The front cheek of a folding propeller's hub. Two blades swing between it and a rear yoke.
- Blade pivots: 8 mm shoulder screws, 80 mm apart, with a shoulder 25 mm long and the head in front.
- Between head and nut, the shoulder also passes the yoke (5 mm), the blade root (11 mm), two washers of 1.6 mm and a wave washer of 0.7 mm. Blades must still swing when the nut is tight.
- Motor shaft: 10 mm, midway. A spinner 38 mm in diameter clamps this part against the hub's block.
- Each blade pulls outward with 7 kN at 7,400 rpm, shared with the yoke.
- Blade roots are 26 mm in diameter.
- Must balance; 120 a year.

The shoulder screw decides the thickness. The other pieces fill 19.9 of its 25 mm, so a 5 mm plate leaves 0.1 mm, and the nut tightens on the shoulder and not on the blades.

The plate takes half of each blade's pull, 3.5 kN. At the pivot hole, (24 − 8) x 5 mm carries it at 44 MPa, and the hole's wall sees 88 MPa. In 7075-T6 that leaves a wide margin for gusts and for millions of turns.

The outline is two 12 mm radius ends and a 19 mm radius middle, joined by tangents. The middle matches the spinner, so the clamp bears on its whole rim, and the ends stay 1 mm inside the blade roots. Both halves are alike, which keeps it in balance. It is milled from flat bar, outline and holes together, so the pivots stay true to the shaft's bore.

The part in OpenSCAD (millimetres):

```openscad
// Hub plate.

$fn = 96;

SHAFT_D = 10;
HUB_BACK = 17;
YOKE = 5;
BLADE_ROOT = 11;
WASHER = 1.6;
WAVE = 0.7;
HUB_PLATE = 5;
SHOULDER_D = 8;
BLADE_PLANE = HUB_BACK + YOKE + WASHER + BLADE_ROOT / 2;
HUB_FRONT = BLADE_PLANE + BLADE_ROOT / 2 + WASHER + WAVE;
PIVOT = 40;
EYE = 26;
SPINNER_D = 38;

module hub_outline() {
    difference() {
        hull() {
            circle(d = SPINNER_D);
            for (u = [1, -1])
                translate([u * PIVOT, 0])
                    circle(r = EYE / 2 - 1);
        }
        for (u = [1, -1])
            translate([u * PIVOT, 0])
                circle(d = SHOULDER_D);
    }
}

module hub_plate() {
    translate([0, 0, HUB_FRONT])
        linear_extrude(height = HUB_PLATE)
            difference() {
                hub_outline();
                circle(d = SHAFT_D);
            }
}

hub_plate();
```
